Each wheel of a toy coach gets a bright domed cap over its middle. With four wheels a coach, that makes 400,000 caps a year.

Datum: the wheel's outer face, on its axis.
- The wheel is moulded plastic. It has a recess 15.3 mm across and 0.6 mm deep. The web under the recess is 1.2 mm thick, and its back is open until the wheel goes on the axle.
- Two slots pass through the web on opposite sides, each 3.5 mm long and 1 mm wide, centred 7.1 mm from the axis. Behind the web, the hub is 6.5 mm across.
- The coach's side skin is 3 mm outside the datum, and the cap should not stand beyond it. The wheel can float outwards by 0.6 mm.
- It turns at about 600 rpm, is brushed by fingers and is wiped with a damp cloth.

A shallow dome catches the light as the wheel turns, so I draw a round cap from 0.25 mm DC01 steel and nickel-plate it. It is 14.5 mm across, which leaves 0.4 mm all round in the recess, and its cut edge sits out of reach on the recess floor.

The dome has a radius of 14 mm and its top stands 2.4 mm out from the wheel's face, 0.6 mm inside the coach's skin, so it is just flush when the wheel's float is used up. The edge between dome and wall is rounded to 0.8 mm.

Two tabs continue the wall through the slots and fold inwards behind the web, stopping short of the hub. They also make the cap turn with the wheel. Two tabs suit the handling described, but a strong pull will straighten them.

The part in FreeCAD (millimetres):

```python
"""Hubcap."""

import math

import FreeCAD as App
import Part
from FreeCAD import Vector

TIN = 0.25
TAB_W = 3
TAB_LEG = 2.2
EDGE_R = 0.8
WALL = 1.2
CAP_D = 14.5
CAP_H = 3
CAP_DOME = 14
CAP_SUNK = 0.6
BOTH = (-1, 1)


def tab(site, grip, t=TIN):
    """A tab that passes through grip of other pieces and is folded flat behind them."""

    def at(x, depth):
        return Vector(x, -TAB_W / 2, -depth)

    def bend(r):
        """Middle of the fold's arc of radius r."""
        d = r * math.sqrt(0.5)
        return at(t - d, grip - t / 2 + d)

    edges = [
        Part.makePolygon([at(-t / 2, grip - t / 2), at(-t / 2, -t), at(t / 2, -t), at(t / 2, grip - t / 2)]),
        Part.Arc(at(t / 2, grip - t / 2), bend(t / 2), at(t, grip)).toShape(),
        Part.makePolygon([at(t, grip), at(TAB_LEG, grip), at(TAB_LEG, grip + t), at(t, grip + t)]),
        Part.Arc(at(t, grip + t), bend(1.5 * t), at(-t / 2, grip - t / 2)).toShape(),
    ]
    wire = Part.Wire([e for shape in edges for e in shape.Edges])
    solid = Part.Face(wire).extrude(Vector(0, TAB_W, 0))
    solid.Placement = site
    return solid


# each site turns its tab's leg towards the middle of the cap
CAP_SITES = [
    App.Placement(
        Vector(s * (CAP_D / 2 - TIN * 0.7), 0, -CAP_SUNK),
        App.Rotation(Vector(0, 0, 1), 180 if s > 0 else 0),
    )
    for s in BOTH
]


def hubcap_form(inset=0):
    dome = Part.makeSphere(CAP_DOME - inset, Vector(0, 0, CAP_H - CAP_SUNK - CAP_DOME))
    wall = Part.makeCylinder(CAP_D / 2 - inset, 2 * CAP_H, Vector(0, 0, -CAP_SUNK))
    form = dome.common(wall).Solids[0]
    # the rim, where the dome meets the wall
    rim = [e for e in form.Edges if all(0 < v.Z < CAP_H / 3 for v in e.Vertexes)]
    return form.makeFillet(EDGE_R - inset, rim)


cap = hubcap_form().cut(hubcap_form(TIN))
cap = cap.fuse([tab(site, WALL) for site in CAP_SITES]).removeSplitter()

result = cap
Part.show(result)
```
